Each cheek of a painting robot's wrist fork has a flat land that must be closed against overspray, with 20 mbar of air inside; the two lands mirror each other, and 400 covers are needed a year. Seen from the bend axis as datum, the land is round with 54 mm radius in front and narrows to 74 mm height at 174 mm behind, where its corners are rounded to 27 mm radius, with M4 threads at (-168, 0), (-92, ±38.5), (-34, ±44.5) and (49.5, 0). Over a gasket 0.8 mm thick, the cover has to clear belt pulleys up to 33 mm across at 0 and -117, which rise 21.4 mm from the land, and on the other cheek a cable coil of 40 mm radius that rises 22 mm, while the wrist should stay slim enough to enter hollow work.

The land is symmetrical about its long axis, so one shape serves both cheeks and one pattern makes all 400. I choose A356 sand castings with the rim faced for the gasket.

Inside, the cover is 22 mm deep. With the gasket that gives 22.8 mm, which clears the coil by 0.8 and the pulleys by 1.4. The roof is 4 mm and the rim 5 mm, so the cover is 26 mm high. Air pressure asks little: 2 kPa on 0.02 m² is 40 N over six screws.

The upper edge slopes in by 10 mm, and the rear end by more, so the fork slides past work and paint runs off. The room inside follows the same slopes. Screw heads sit in pockets 10 mm wide on lands 8 mm thick, inside solid columns, so the screws don't open the room. Toward the outside, round pockets would be too near the edge: those of the front and rear screws would break out through the side, by 0.8 mm at the land and by 1.1 and 2.6 mm where the upper slope begins, and the other four would leave a wall of only 0.5 to 0.7 mm there, which a sand casting can't hold. So each pocket is milled on outward through the side, as an open slot 10 mm wide; the 8 mm land and the column toward the room stay whole.

The part in CadQuery (millimetres):

```python
"""Side cover."""

import cadquery as cq

CLEAR = {3: 3.4, 4: 4.5, 5: 5.5, 6: 6.6, 8: 9, 10: 11, 12: 13.5, 16: 18}
CHEEK_R = 54
SIDE_REAR, SIDE_REAR_HALF, SIDE_CORNER, SIDE_H, SIDE_WALL, SIDE_BEVEL, SIDE_RAMP = -174, 37, 27, 26, 4, 10, 20
SIDE_SCREWS = [(-168, 0), (-92, 38.5), (-92, -38.5), (-34, 44.5), (-34, -44.5), (49.5, 0)]


def ruled(*levels):
    """A ruled loft through (z, wire)."""
    wires = [wire.moved(cq.Location((0, 0, z))) for z, wire in levels]
    return cq.Workplane(obj=cq.Solid.makeLoft(wires, True))


def cheek_outline(inset=0.0, short=0.0):
    """A cheek or its cover, seen along the bend axis."""
    r, half, rear = CHEEK_R - inset, SIDE_REAR_HALF - inset, SIDE_REAR + inset + short
    outline = (
        cq.Workplane("XY")
        .moveTo(0, r)
        .lineTo(rear, half)
        .lineTo(rear, -half)
        .lineTo(0, -r)
        .threePointArc((r, 0), (0, r))
        .close()
    )
    return outline.val().fillet2D(SIDE_CORNER - inset, outline.vertices("<X").vals())


SIDE_LAND = 8
SIDE_SLOT, SIDE_SLOT_L = 10, 20  # width of the pockets for the screws' heads, and their run from the screw out past the side
SIDE_SLOT_TURNS = 180, 90, -90, 90, -90, 0  # the way out from each screw


def side_cover_skin():
    return ruled(
        (0, cheek_outline()),
        (SIDE_H - SIDE_BEVEL, cheek_outline(0.6, 3)),
        (SIDE_H, cheek_outline(SIDE_BEVEL, SIDE_RAMP)),
    )


def side_cover_room():
    deep = SIDE_H - SIDE_WALL
    room = ruled(
        (0, cheek_outline(SIDE_WALL + 1)),
        (deep - 8, cheek_outline(SIDE_WALL + 1.6, 4)),
        (deep, cheek_outline(SIDE_BEVEL + 3, SIDE_RAMP)),
    )
    boss = cq.Solid.makeCone(7.5, 8.5, SIDE_H)
    bosses = cq.Workplane("XY").pushPoints(SIDE_SCREWS).eachpoint(lambda loc: boss.moved(loc))
    return room.cut(bosses)


cover = side_cover_skin().cut(side_cover_room())

# the pockets are open toward the outside, where a wall would be too thin to cast
pocket = (
    cq.Workplane("XY", origin=(SIDE_SLOT_L / 2, 0, SIDE_LAND))
    .slot2D(SIDE_SLOT_L + SIDE_SLOT, SIDE_SLOT)
    .extrude(SIDE_H)
)
for (x, y), turn in zip(SIDE_SCREWS, SIDE_SLOT_TURNS):
    cover = cover.cut(pocket.rotate((0, 0, 0), (0, 0, 1), turn).translate((x, y, 0)))

screw_holes = cq.Workplane("XY").pushPoints(SIDE_SCREWS).circle(CLEAR[4] / 2).extrude(SIDE_LAND)
result = cover.cut(screw_holes)
```
